On top of a tap selector a small gear turns the position dial. It also keeps the selector's shaft from dropping. Datum: the mounting plate's top face and the shaft's axis.

- Dial wheel: 70 teeth, module 1.5, 20° pressure angle, 8 mm thick, underside at 14 mm. Its axis is 73.5 mm away, at 210°.
- The dial must turn 18° for each 45° of the shaft.
- Shaft: 19.95 mm thick, with a 4 × 30 mm cross pin at 8 mm height, lying along 90° in the middle position. There the wheel points a tooth at the shaft.
- A bronze bush's flange, 32 mm across, ends at 2 mm height. The selector hangs from the shaft with under 100 N, and this gear must rest on the flange.
- Light oil film, indoors, thrown in steps of some 0.1 s.
- 60 a year.

The ratio of 18 to 45 with a 70-tooth wheel gives 28 teeth, and 1.5 × (28 + 70)/2 = 73.5 mm confirms the centre distance. The teeth are 8 mm wide, like the wheel's, and thinned by 0.1 mm for backlash.

Below them a hub of 30 mm reaches down to 2.1 mm above the plate, so the shaft hangs on the bush's flange through the cross pin with little end play. The hub is as wide as the pin is long, so the pin ends flush. Its bore of 20 mm leaves a 5 mm wall.

The pin's hole stands 126.4° from a tooth's middle. Pinned so, a gap faces the wheel's tooth in the middle position and the dial reads true without adjustment.

Brass runs well on the bronze flange at this load and cuts easily. The blank is turned, the teeth are hobbed, and the pin's hole is drilled and reamed in a jig.

CAD program (CadQuery, mm):

```python
"""Dial pinion. Heights count from the mounting plate's underside, 20 below its top face; in the middle position the gear stands turned on by 216.4 degrees."""

import math
import cadquery as cq

TAP_PLATE_T = 20
JOURNAL_D = 20
CROSS_PIN_Z = 28
MODULE = 1.5
BACKLASH = 0.1
PINION_TEETH = 28
GEAR_Z = 34
GEAR_T = 8
DIAL_ANGLE = 210
PINION_HUB_D = 30
PINION_HUB_Z = TAP_PLATE_T + 2.1
UP = (0, 0, 1)


def polar(r, angle):
    return r * math.cos(math.radians(angle)), r * math.sin(math.radians(angle))


def gear(teeth, plane):
    """Involute teeth, 20 degrees; the first points along x."""
    pitch = MODULE * teeth / 2
    base, root, tip = pitch * math.cos(math.radians(20)), pitch - 1.25 * MODULE, pitch + MODULE
    unwound = lambda r: math.tan(math.acos(base / r)) - math.acos(base / r)
    half = lambda r: math.degrees((math.pi * MODULE / 2 - BACKLASH) / (2 * pitch) + unwound(pitch) - unwound(max(r, base)))
    sketch = plane.moveTo(*polar(root, -half(root)))
    for k in range(teeth):
        middle = 360 * k / teeth
        if k:
            sketch = sketch.lineTo(*polar(root, middle - half(root)))
        sketch = (
            sketch.threePointArc(polar(pitch, middle - half(pitch)), polar(tip, middle - half(tip)))
            .lineTo(*polar(tip, middle + half(tip)))
            .threePointArc(polar(pitch, middle + half(pitch)), polar(root, middle + half(root)))
        )
    return sketch.close()


PINION_HOLE = cq.Plane(
    origin=(0, 0, CROSS_PIN_Z),
    xDir=UP,
    normal=(*polar(1, 90 - DIAL_ANGLE - 180 / PINION_TEETH), 0),
)

hub = cq.Workplane("XY", origin=(0, 0, PINION_HUB_Z)).circle(PINION_HUB_D / 2).extrude(GEAR_Z - PINION_HUB_Z)
cross_pin = cq.Workplane(PINION_HOLE).circle(4 / 2).extrude(PINION_HUB_D, both=True)

result = (
    gear(PINION_TEETH, cq.Workplane("XY", origin=(0, 0, GEAR_Z)))
    .extrude(GEAR_T)
    .union(hub)
    .faces(">Z")
    .workplane(origin=(0, 0, GEAR_Z + GEAR_T))
    .hole(JOURNAL_D)
    .cut(cross_pin)
)
```
